This joint carries one suspension arm of a patient lift. Datum: its pivot axis (x, from the part's inner face outward); y points along the arm.

- A 20 mm axle is pressed in 17 mm deep. Through it comes a 13 mm hexagon spring bar, to be gripped from x 18 to 41.
- Two fixed stop dogs reach in 13.5 mm. They lie 19 mm from the axis on opposite sides, 5.4 mm thick, ±32° to their round ends' centres, 8.5° off the arm's line when empty. They must allow 19° of turn. Four 6 × 6 mm polyurethane buffers quiet both ends.
- The arm's root, 28.2 mm high with washers, turns on an upright 12 mm pin at x 27, y 41. It must stop 9° either way; its nose needs 14 mm.
- An end cap takes two M4 screws, 14 mm from the axis; a pointer below takes two, at x 9 and 31.
- Load: 490 N, 344 mm beyond the pin. 300 a year.

Two axes at right angles, a pair of stops and a spring socket meet within 41 mm. At 300 a year I mill that from solid, in 7075 for its strength at low weight.

The load turns the pin with 490 × 0.344 = 169 N m. I put a 10 mm bush in each fork cheek, their centres 38 mm apart, so each takes 4.4 kN: 37 MPa on its 12 mm bore. The cheeks are about 12 mm thick, with 7 mm of metal beyond the bush holes.

The slot's flat floor, 27 mm from the pivot axis, catches the root's heels at 9° on either side, so the swing needs no other stop.

In the inner face, two curved pockets 14.5 mm deep reach ±42.5° to their own ends' centres and give the dogs their 19°. The buffers sit in drilled seats at the pockets' ends, and behind them the dogs land on metal. A 20 mm bore takes the axle, and a broached hexagon the bar. The part is symmetric about its mid-plane, so turned over it serves the other side.

CAD program (FreeCAD, mm):

```python
"""Knuckle. x runs outward from its inner face. It is symmetric about z = 0, and is turned over for the right side."""

import FreeCAD as App
import Part
from FreeCAD import Vector
from math import asin, cos, degrees, radians, sin


def polar(radius, angle, about=(0, 0)):
    return about[0] + radius * cos(radians(angle)), about[1] + radius * sin(radians(angle))


DRILL_POINT = 0.3
SMALL_THREAD = 4
SMALL_THREAD_DEPTH = 8
HEX_PLAY = 0.1
THRUST_T = 1.5
TOE_IN = 9
SUSPENSION_TURN = 19
BEARING_BORE = 20
KNUCKLE_W = 41
KNUCKLE_R = 26
SWING_X, SWING_Y, FORK_EDGE, FORK_CORNER = 27, 41, 14, 4  # the pin on which an arm swings sideways, and the cheeks round it
DOG_R = 19
DOG_SPREAD = 32
DOG_H = 14.5
POCKET_W = 6
BUFFER_D, BUFFER_SEAT, BUFFER_L, BUFFER_TURN = 6, 6.1, 6, 2  # a buffer gives 0.7 mm in its seat, and then the dog lands on metal
BODY_CLOCK = (SUSPENSION_TURN - BUFFER_TURN) / 2  # of the dogs from the middle of their pockets, while the arm is empty
POCKET_SPREAD = DOG_SPREAD + BODY_CLOCK + BUFFER_TURN
BUFFER_ANGLE = DOG_SPREAD + BODY_CLOCK + 2 * degrees(asin((POCKET_W + BUFFER_D) / 4 / DOG_R))
BUFFER_SEATS = [polar(DOG_R, middle + end * BUFFER_ANGLE) for end in (1, -1) for middle in (0, 180)]
AXLE_SEAT = 18
NECK = 26
NECK_NOSE = 13
NECK_HEEL = 8
SWING_BUSH_D = 14
WAVE_GAP = 0.7
SWING_GAP = THRUST_T + NECK + WAVE_GAP
SWING_FLOOR = SWING_Y - NECK_NOSE * cos(radians(TOE_IN)) - NECK_HEEL * sin(radians(TOE_IN))  # the root's heels land on it, toed in and toed out
CAP_SCREW_R = 14
TORSION_HEX = 13
TORSION_MOUTH = 16
POINTER_SCREW_X = (9, 31)


def round_bar(d, start, end, axis="z", at=(0, 0)):
    """A cylinder from start to end along an axis; at: its place on the other two, in the order x, y, z."""
    low = min(start, end)
    base, way = {"z": (Vector(*at, low), Vector(0, 0, 1)), "x": (Vector(low, *at), Vector(1, 0, 0))}[axis]
    return Part.makeCylinder(d / 2, abs(end - start), base, way)


def drill_point(d, at, way):
    """The cone that a drill leaves, from its full diameter at this place on the x axis; way: 1 or -1 along it."""
    return Part.makeCone(d / 2, 0, DRILL_POINT * d, Vector(at, 0, 0), Vector(way, 0, 0))


def block(x, y, z):
    return Part.makeBox(x[1] - x[0], y[1] - y[0], z[1] - z[0], Vector(x[0], y[0], z[0]))


def hexagon(flats):
    corner_r = flats / 2 / cos(radians(30))
    return Part.Face(Part.makePolygon([Vector(0, *polar(corner_r, 60 * (i % 6))) for i in range(7)]))


def arc(*points):
    """An arc through three (y, z) points."""
    return Part.Arc(*[Vector(0, *p) for p in points]).toShape()


def line(start, end):
    return Part.LineSegment(Vector(0, *start), Vector(0, *end)).toShape()


def arc_slots(spread):
    """Two round-ended arcs on the dogs' circle, that reach so far to each side of y."""
    r = POCKET_W / 2
    inner, outer = DOG_R - r, DOG_R + r
    faces = []
    for middle in (0, 180):
        a, b = middle - spread, middle + spread
        faces.append(Part.Face(Part.Wire([
            arc(polar(outer, a), polar(outer, middle), polar(outer, b)),
            arc(polar(outer, b), polar(r, b + 90, polar(DOG_R, b)), polar(inner, b)),
            arc(polar(inner, b), polar(inner, middle), polar(inner, a)),
            arc(polar(inner, a), polar(r, a - 90, polar(DOG_R, a)), polar(outer, a)),
        ])))
    return faces


def knuckle_side():
    """Seen along the axle: y runs along the arm."""
    tip = SWING_Y + FORK_EDGE
    y, z = tip - FORK_CORNER, KNUCKLE_R - FORK_CORNER
    return Part.Face(Part.Wire([
        line((0, -KNUCKLE_R), (y, -KNUCKLE_R)),
        arc((y, -KNUCKLE_R), polar(FORK_CORNER, -45, (y, -z)), (tip, -z)),
        line((tip, -z), (tip, z)),
        arc((tip, z), polar(FORK_CORNER, 45, (y, z)), (y, KNUCKLE_R)),
        line((y, KNUCKLE_R), (0, KNUCKLE_R)),
        arc((0, KNUCKLE_R), (-KNUCKLE_R, 0), (0, -KNUCKLE_R)),
    ]))


fork = knuckle_side().extrude(Vector(2 * FORK_EDGE, 0, 0))
fork.translate(Vector(KNUCKLE_W - 2 * FORK_EDGE, 0, 0))
part = round_bar(2 * KNUCKLE_R, 0, SWING_X - FORK_EDGE, "x").fuse(fork).removeSplitter()

cuts = [
    block((0, KNUCKLE_W), (SWING_FLOOR, SWING_Y + FORK_EDGE), (-SWING_GAP / 2, SWING_GAP / 2)),
    round_bar(SWING_BUSH_D, -KNUCKLE_R, KNUCKLE_R, at=(SWING_X, SWING_Y)),
]
cuts += [face.extrude(Vector(DOG_H, 0, 0)) for face in arc_slots(POCKET_SPREAD)]
for at in BUFFER_SEATS:
    cuts.append(round_bar(BUFFER_SEAT, 0, BUFFER_L, "x", at))
cuts.append(round_bar(BEARING_BORE, 0, AXLE_SEAT, "x"))
cuts.append(hexagon(TORSION_HEX + HEX_PLAY).extrude(Vector(KNUCKLE_W, 0, 0)))
cuts.append(drill_point(TORSION_MOUTH, KNUCKLE_W, -1))
for side in (1, -1):
    cuts.append(round_bar(SMALL_THREAD, KNUCKLE_W - SMALL_THREAD_DEPTH, KNUCKLE_W, "x", (side * CAP_SCREW_R, 0)))
    for x in POINTER_SCREW_X:
        cuts.append(round_bar(SMALL_THREAD, side * (KNUCKLE_R - SMALL_THREAD_DEPTH), side * KNUCKLE_R, at=(x, 0)))

for tool in cuts:
    part = part.cut(tool)

result = part.removeSplitter()
Part.show(result)
```
